A survey multicopter has three two-bladed rotors that turn clockwise seen from above; this is one of their blades. Radii are from the rotor axis. The blade is clamped between two flat metal faces 10 mm apart, by an M4 bolt at radius 21 mm, in a steel bush 8 mm outside and 10 mm long. Out to radius 42 mm it passes through a cover's opening 28.4 mm wide, with 0.8 mm free below the clamped height and 1.4 mm above. The opposite blade has the space beyond the axis. A neighbouring rotor limits the tip to radius 385 mm. Each blade lifts 19 N at 2,450 rpm and 30 N at 3,050 rpm, for as little power as possible. Rain, dust and sun; 360 a year, matched in pairs by weight.

With 360 a year and a twisted shape that must repeat closely in weight, injection moulding pays. PA6 with 30% glass is stiff and tough enough for the root.

The radius is 381 mm, nearly all that the neighbour allows, because a large disc needs less power. The chord is widest, 71 mm, at radius 112 mm. Twist falls from 24 degrees near the root to 8 at the tip.

At 3,050 rpm a blade of about 69 g pulls with some 1,120 N. On the bush that is 1,120 / (8 × 10) = 14 MPa. The root is 26 × 10 mm and eases into the aerofoil by radius 82 mm, without a step to start a crack. A solid root would sink as it cools, so two pockets from below leave a 3 mm skin and a middle rib.

The wing rises 3 mm above the root's middle and cones up 1 degree. The outward pull then bends the root down, against the lift.

The model, in CadQuery:

```python
"""Right blade."""

import math
import cadquery as cq

PROP_RADIUS = 381
BLADE_BOLT_X = 21
CONING = 1
BLADE_TAB, BLADE_DRAFT = (10, 43, 26, 10), 2  # from, to, width, thickness
WING_RISE, RISE_RADII = 3, (69, 155)  # the wing stands above the tab's middle, so that its pull bends the root against the lift
BLADE_EDGE, SHANK_END = 0.9, 82  # the blunt edges' thickness; the radius at which the tab's square section has become an aerofoil
BLADE_ROWS = ((*BLADE_TAB[1:3], 0, BLADE_TAB[3]), (56, 28, 11, 10), (69, 38, 20, 9.6), (SHANK_END, 50, 24, 8.4), (97, 63, 23.5, 6.4), (112, 71, 22, 4.8), (155, 68, 17.5, 4),
              (210, 58, 13.5, 3.6), (265, 47, 11, 3.1), (315, 37, 9.3, 2.6), (352, 28, 8.4, 2.2), (372, 19, 8, 1.9), (PROP_RADIUS, 10, 8, 1.7))  # radius, chord, twist, thickness
LEADING_POCKET = ((12.5, 9.5), (55, 9.5), (75, 13), (95, 16.5), (114, 15))  # under the root: radius, and how far the pocket reaches from the middle
TRAILING_POCKET = ((12.5, 9.5), (49, 9.5), (66, 15.5), (85, 15.5), (114, 8))
BLADE_SKIN, BLADE_RIB, BLADE_LUG, POCKET_DRAFT = 3, 2.8, 13.2, 1  # the wall over the pockets, the rib between them, the width left round the bush
POCKET_CORNER, LUG_CORE_D, LUG_CORE = 1, 3, (13.8, 3)
BUSH_SEAT = 7.95


def slope(angle):
    return math.tan(math.radians(angle))


def ease(t):
    """Rises smoothly from 0 to 1."""
    t = min(1, max(0, t))
    return t * t * (3 - 2 * t)


def squareness(x):
    """How much of the tab's shape a blade's section has at that radius."""
    return ease((SHANK_END - x) / (SHANK_END - BLADE_TAB[1]))


def chord_ends(row, hand):
    """Leading and trailing edge of a blade's section."""
    x, chord, twist, _ = row
    way = cq.Vector(0, hand * math.cos(math.radians(twist)), math.sin(math.radians(twist)))
    rise = WING_RISE * ease((x - RISE_RADII[0]) / (RISE_RADII[1] - RISE_RADII[0]))
    spine = cq.Vector(x, 0, rise + max(0, x - BLADE_ROWS[1][0]) * slope(CONING))
    ahead = 0.42 + 0.08 * squareness(x)
    return spine + way * (ahead * chord), spine - way * ((1 - ahead) * chord)


def aerofoil(row, hand):
    """A section with blunt edges, its thickness laid upright on the chord so that it draws from the mould."""
    (x, _, _, thick), ends = row, chord_ends(row, hand)
    edge = BLADE_EDGE + (thick - BLADE_EDGE) * squareness(x)
    lean = (ends[1] - ends[0]).normalized() * (squareness(x) * thick / 2 * slope(BLADE_DRAFT))
    lead, trail = ends[0] + lean, ends[1] - lean
    spots = (0, 0.06, 0.16, 0.32, 0.5, 0.7, 0.87, 1)
    bulge = [2.6 * math.sqrt(t) * (1 - t) * min(1, 0.55 + 3 * t) for t in spots]
    upper, lower = ([lead + (trail - lead) * t + cq.Vector(0, 0, way * (edge / 2 + share * (thick - edge) * b)) for t, b in zip(spots, bulge)] for way, share in ((1, 0.7), (-1, 0.3)))
    return cq.Wire.assembleEdges([
        cq.Edge.makeSpline(upper, parameters=list(spots)),
        cq.Edge.makeLine(upper[-1], ends[1]),
        cq.Edge.makeLine(ends[1], lower[-1]),
        cq.Edge.makeSpline(lower, parameters=list(spots)),
        cq.Edge.makeLine(lower[0], ends[0]),
        cq.Edge.makeLine(ends[0], upper[0]),
    ])


def blade_lofts(hand):
    """The shank, which grows out of the tab without a step, and the wing."""
    return [cq.Solid.makeLoft([aerofoil(row, hand) for row in BLADE_ROWS if start <= row[0] <= end]) for start, end in ((BLADE_TAB[1], SHANK_END), (SHANK_END, PROP_RADIUS))]


def blade_blank(hand):
    x0, x1, width, thick = BLADE_TAB
    outline = cq.Sketch().rect(2 * (x1 - x0), width).vertices().fillet(3)
    tab = (
        cq.Workplane("XY", origin=(x1, 0, 0))
        .placeSketch(outline)
        .extrude(thick / 2, taper=BLADE_DRAFT)
        .intersect(cq.Workplane("XY").box(x1, 2 * width, thick, centered=(False, True, False)))
        .mirror("XY", union=True)
    )
    return tab.union(cq.Workplane("XY").newObject(blade_lofts(hand)))


def root_core(edge):
    """The drafted steel for one pocket and for the small hole behind the bush."""
    reach = BLADE_TAB[3] + BLADE_SKIN
    start = (edge[0][0], BLADE_RIB / 2)
    plan = (
        cq.Sketch()
        .polygon([start, (edge[-1][0], BLADE_RIB / 2), *edge[::-1], start])
        .slot(2 * BLADE_BOLT_X, BLADE_LUG, mode="s")
        .clean()
        .vertices()
        .filter(lambda v: abs(v.X - BLADE_BOLT_X) > 1)
        .fillet(POCKET_CORNER)
        .reset()
        .push([LUG_CORE])
        .circle(LUG_CORE_D / 2)
        .reset()
    )
    return cq.Workplane("XY", origin=(0, 0, -reach)).placeSketch(plan).extrude(2 * reach, taper=POCKET_DRAFT)


def blade_pockets(hand):
    """They core the root from below, and leave a skin on three ribs; their floors follow the blade's back."""
    port, starboard = (LEADING_POCKET, TRAILING_POCKET)[::hand]
    return (
        root_core(starboard)
        .mirror("XZ")
        .union(root_core(port))
        .intersect(blade_blank(hand).translate((0, 0, -BLADE_SKIN)))
    )


hand = -1

bush_seat = (
    cq.Workplane("XY", origin=(BLADE_BOLT_X, 0, -BLADE_TAB[3] / 2))
    .circle(BUSH_SEAT / 2)
    .extrude(BLADE_TAB[3])
)

result = blade_blank(hand).cut(blade_pockets(hand)).cut(bush_seat)
```
